A spray drone's 70 L tank is polyethylene, moulded with loose tolerances of a few millimetres. Its filler neck needs an accurate rim that carries the lid.

Datum: centre of the neck's outline, taken before its edges are rounded, at the height of its flat top; x is the short way.
- The neck is a rounded hexagon, about 115 x 198 mm, with 8 mm edge radii. Its mouth will be cut to match yours; leave at least 10 mm of flat to join on.
- Going down, its walls lean 12° toward -x, and flare by 2° all round. The joint must stay tight for life.
- A foam seal, 8.2 mm wide and 4.2 mm high, follows the neck's shape 4 mm inside its outline. The lid squeezes it to 3 mm, with its own rib 6 mm above datum.
- Lid hinge: 4 mm pin at x = 76, 4 up; lid knuckles fill 24.2 mm either side of the middle.
- Catch: 4 mm pin at x = -76, 6 up; the catch is 30 mm wide. It hooks the lid at x = -60, 20 up, and pulls it straight toward this pin.
- The seal lifts the lid with about 130 N (estimate). The tank's vent relieves pressure only at 100 mbar, which adds up to 170 N.
- Pesticide, sun. 2,000 a year.

Glue doesn't hold on polyethylene, and screws would leak, so the ring is HDPE as well and is welded to the neck. Moulding gives the accuracy that the tank lacks.

The top plate is 3 mm thick. Its mouth is about 75 x 158 mm, and a skirt hangs 12 mm down round the neck. Centred on the neck, the mouth would leave only 9.6 mm of flat at the middle of the hinge's side, 0.4 mm too little. The leaning walls would leave the skirt's foot 0.5 mm of room on the catch's side, so a neck that stands out 1 mm too far there would keep the ring from seating.

So mouth and skirt lie 2.5 mm toward the catch, while the seal's groove and the pins stay on the datum. With the tank's mouth cut to match, that leaves at least 11 mm of flat and 3 mm of room all round. Between the catch's ears the skirt is only 6 mm deep, so that the catch's tail can swing in as it opens.

On the plate two low ribs, 2 mm high, make an 8 mm groove for the foam. Its floor is 3 mm up, so the lid's rib at 6 mm leaves the seal exactly the 3 mm it should have.

Two pairs of ears, 9 mm thick, stand just outside the lid's knuckles and the catch. Ears so thick sink a little as they cool, so their holes are drilled afterwards, to 4.2 mm, and the pins turn here. The pins, 60 mm long at the hinge and 40 mm at the catch, end inside the ears, at least 4.6 mm deep. Seal and pressure lift the lid with up to 300 N. The catch's slanting pull passes 102 mm from the hinge pin, so it is 300 x 76 / 102 = 224 N, and the hinge takes about as much. Each ear then bears 112 N on 4 x 4.6 mm, or 6.1 MPa; with the seal alone it is 2.6 MPa. HDPE yields at about 25 MPa, and at roughly half of that in hot sun, so the pins' holes hold.

The plate that carries the ears wouldn't hold alone. The catch pulls its pair up with 147 N, 25 mm outside the weld's edge, and inward with 169 N, 4.5 mm above the plate's middle: 4,400 N mm in all. Even if 80 mm of the 3 mm plate shared that, it would bend at 37 MPa, and at 16 MPa from the seal alone, so it would yield or creep and the seal would open. So the skirt's foot is welded to the neck as well, before lid and catch go on. An extruded bead of HDPE all round fills the 3 to 4 mm between them, and makes a closed box of plate, skirt and neck.

The ears bend most at the hinge, whose pin stands 19 mm outside the skirt. At 4.5 mm thick they would bend at 13 MPa there, which is the limit in hot sun; at 9 mm it is under 7 MPa. Lifting the lid with 300 N on a hot tank must still show that the seal stays shut.

CAD program (CadQuery, mm):

```python
"""Filler ring."""

from math import atan2, cos, sin
import cadquery as cq

NECK_SIDE = (58, 0, 60)  # corners x, y, radius; the plan is symmetric both ways
NECK_END = (40, 99, 22)
LID_HINGE = (76, 4)
CATCH_HINGE = (-76, 6)
SKIRT_X = -2.5  # skirt and mouth lie toward the catch, as the neck leans that way
RING_T = 3
HINGE_D = 4
LUG_W = 9
SEAL_AT = -4
SEAL_W = 8
HINGE_LUGS = (-28.95, 28.95)
CATCH_LUGS = (-19.65, 19.65)
PIN_PLAY = HINGE_D + 0.2


def grown(by, r=None):
    """The neck's plan with every side moved outward."""
    lean = atan2(NECK_SIDE[0] - NECK_END[0], NECK_END[1])
    side = NECK_SIDE[0] + by / cos(lean)
    x = NECK_END[0] + by * (1 - sin(lean)) / cos(lean)
    y = NECK_END[1] + by
    return (
        cq.Sketch()
        .polygon([(side, 0), (x, y), (-x, y), (-side, 0), (-x, -y), (x, -y), (side, 0)])
        .vertices(">X or <X")
        .fillet(r or NECK_SIDE[2] + by)
        .reset()
        .vertices(">Y or <Y")
        .fillet(r or NECK_END[2] + by)
        .reset()
    )


def lug_pair(at, spots, root, low):
    """Upright ears for a pin along y; they stand on the parting at low."""
    x, z = at
    out = 1 if x > 0 else -1
    outer, inner = (">X", "<X") if x > 0 else ("<X", ">X")
    ears = cq.Workplane()
    for y in spots:
        ear = (
            cq.Workplane("XZ", origin=(0, y, 0))
            .polyline([
                (root, low),
                (x + out * 6, low),
                (x + out * 5.7, z + 6),
                (x - out * 5.7, z + 6),
                (x - out * 6, RING_T),
                (root, RING_T),
            ])
            .close()
            .extrude(LUG_W, both=True)
            .faces(">Z").edges(outer).fillet(5.5)
            .faces(">Z").edges(inner).fillet(4)
        )
        drafted = cq.Workplane(origin=(0, y, low)).rect(200, LUG_W).extrude(20 - low, taper=0.6)
        ears = ears.add(ear.intersect(drafted).val())
    return ears


def seal_band(width, at=SEAL_AT):
    plane = cq.Workplane(origin=(0, 0, RING_T))
    inside = plane.placeSketch(grown(at - width / 2)).extrude(2)
    return plane.placeSketch(grown(at + width / 2)).extrude(2).cut(inside)


ring = cq.Workplane(origin=(SKIRT_X, 0, -12)).placeSketch(grown(6.6)).extrude(RING_T + 12, taper=2)

# lets the catch's tail swing in; the ears fill its ends
ring = ring.cut(cq.Workplane(origin=(-66, 0, -13)).rect(20, 40).extrude(7))

for edge in (-1, 1):
    ring = ring.union(seal_band(1.6, SEAL_AT + edge * (SEAL_W / 2 + 0.8)))

for ear in lug_pair(LID_HINGE, HINGE_LUGS, 55, -12).vals() + lug_pair(CATCH_HINGE, CATCH_LUGS, -55, -12).vals():
    ring = ring.union(cq.Workplane(obj=ear))

# Round the neck; a welded bead shuts it at the skirt's foot.
ring_room = cq.Workplane(origin=(SKIRT_X, 0, -13)).placeSketch(grown(4)).extrude(13, taper=2)
mouth = cq.Workplane(origin=(SKIRT_X, 0, -1)).placeSketch(grown(-20, 12)).extrude(RING_T + 1)
ring = ring.cut(ring_room).cut(mouth)

pin_holes = (
    cq.Workplane("XZ")
    .pushPoints([LID_HINGE, CATCH_HINGE])
    .circle(PIN_PLAY / 2)
    .extrude(40, both=True)
)

result = ring.cut(pin_holes)
```
